A hydrogen hexacopter carries its gas cylinder, 196 mm across and 4 kg with its regulator, on top of a round hub, and this piece is the seat between them. Measured from the centre of the hub's flat top, the cylinder's axis runs fore and aft 108 mm up, two M5 threads stand 138 mm to the left and right with their faces at 2.5 mm, on a raised ring 326 mm across, and battery packs rise to 23 mm between 59 and 107 mm on each side, within 60 mm fore and aft. The cylinder rests on two rubber pads, 16 x 220 x 3 mm, 35° to each side of its lowest line, and is held by two webbing straps, 20 x 1.5 mm, 72 mm ahead of the centre and 102 mm behind it; a hard landing presses it down with 170 N, and 50 are needed a year.

The seat needs a trough, strap tunnels and hidden ribs in one light shell. At 50 a year I print it in PA12 powder, which needs no tool for the undercuts, and paint it.

The shell is a dome 336 mm across and 69 mm high, whose wall thins from 2.2 mm at the rim to 1.4 mm at the crest. Its trough has a radius of 100.2 mm, 2.2 mm clear of the cylinder, so the cylinder touches only the pads; these lie in pockets 0.5 mm deep. The trough's wall is 2.5 mm, and it passes over the battery packs.

Under each strap runs a beam with a flange 22 mm wide and a web 2.4 mm thick. The strap goes through slots of 3 x 23 mm and round this beam, so its pull closes on beam and cylinder and does not peel the shell.

On each side a scooped cheek lets the M5 screw sit low. A 16 mm boss beneath takes its clamping force straight down to the hub.

The part in CadQuery (millimetres):

```python
"""Saddle. The hub's flat top, the brief's datum, lies at z = 362, and the front is toward -y."""

import cadquery as cq

CLEAR = {2.2: 2.5, 2.5: 2.9, 3: 3.4, 4: 4.5, 5: 5.5}
HUB_TOP = 362
LIP_H = 2.5
SADDLE_ARC = [(168, HUB_TOP), (132, 402), (80, 438)]
SADDLE_WALL = 2
CHEEK_X, CHEEK_Z = 138, 376
CHEEK_FLOOR, CHEEK_MOUTH, CHEEK_DEPTH = (19, 68), (38, 100), 56
TANK_R = 98
TANK_Z = 470
TROUGH_R, TROUGH_WALL = 100.2, 2.5
PAD, PAD_ANGLE, PAD_SQUEEZE = (16, 220, 3), 35, 0.3
STRAP_YS = (-72, 102)
STRAP_W = 20
STRAP_FOOT = TANK_Z - TROUGH_R - TROUGH_WALL


def posts(d, z0, z1, places):
    return cq.Workplane(origin=(0, 0, z0)).pushPoints(places).circle(d / 2).extrude(z1 - z0)


def saddle_body(wall):
    """The dome with its trough and a scooped cheek on each side, set in by wall."""
    rim, middle, top = [(r - 1.35 * wall, z) for r, z in SADDLE_ARC]
    (floor_a, floor_b), (mouth_a, mouth_b) = CHEEK_FLOOR, CHEEK_MOUTH
    scoop = (
        cq.Workplane(origin=(CHEEK_X, 0, CHEEK_Z - wall))
        .ellipse(floor_a + wall, floor_b + wall)
        .workplane(offset=CHEEK_DEPTH + wall)
        .ellipse(mouth_a + wall, mouth_b + wall)
        .loft(combine=True)
    )
    trough = (
        cq.Workplane("XZ", origin=(0, 200, TANK_Z))
        .circle(TROUGH_R + (TROUGH_WALL if wall else 0))
        .extrude(400)
    )
    return (
        cq.Workplane("XZ")
        .moveTo(*rim)
        .threePointArc(middle, top)
        .lineTo(0, top[1])
        .lineTo(0, HUB_TOP)
        .close()
        .revolve(360, (0, 0, 0), (0, 1, 0))
        .cut(trough)
        .cut(scoop)
        .cut(scoop.rotate((0, 0, 0), (0, 0, 1), 180))
    )


def strap_section(grow, y):
    """What a strap encloses: the cylinder, and the saddle's beam under it."""
    r = TANK_R + grow
    foot = STRAP_FOOT - grow
    corner = 8 + grow
    return (
        cq.Workplane("XZ", origin=(0, y, 0))
        .moveTo(r, TANK_Z)
        .threePointArc((0, TANK_Z + r), (-r, TANK_Z))
        .lineTo(-r, foot + corner)
        .tangentArcPoint((corner, -corner))
        .lineTo(r - corner, foot)
        .tangentArcPoint((corner, corner))
        .close()
    )


rim = SADDLE_ARC[0][0]
cheeks = [(CHEEK_X, 0), (-CHEEK_X, 0)]

beam = (
    strap_section(-0.1, STRAP_W / 2 + 1)
    .extrude(STRAP_W + 2)
    .cut(strap_section(-2.2, -1.2).extrude(STRAP_W))
    .cut(strap_section(-2.2, 1.2 + STRAP_W).extrude(STRAP_W))
)

room = saddle_body(SADDLE_WALL)
for y in STRAP_YS:
    room = room.cut(beam.translate((0, y, 0)))
room = room.cut(posts(16, HUB_TOP + LIP_H, CHEEK_Z, cheeks))

tab = (
    cq.Workplane(origin=(0, -rim, HUB_TOP))
    .box(36, 14, 3, centered=(True, True, False))
    .edges("|Z")
    .fillet(4)
)
strap_slots = (
    cq.Workplane(origin=(0, 0, STRAP_FOOT))
    .pushPoints([(side * (TANK_R + 1.2), y) for side in (-1, 1) for y in STRAP_YS])
    .rect(3, STRAP_W + 3)
    .extrude(TANK_Z - STRAP_FOOT)
)
pad = (
    cq.Workplane(origin=(0, 0, PAD_SQUEEZE - TANK_R - PAD[2]))
    .box(PAD[0] + 1, PAD[1] + 1, PAD[2], centered=(True, True, False))
)

part = (
    saddle_body(0)
    .union(tab)
    .cut(room)
    .cut(posts(CLEAR[5], HUB_TOP, CHEEK_Z, cheeks))
    .cut(strap_slots)
)
for side in (-1, 1):
    part = part.cut(
        pad.rotate((0, 0, 0), (0, 1, 0), side * PAD_ANGLE).translate((0, 0, TANK_Z))
    )

result = part
```
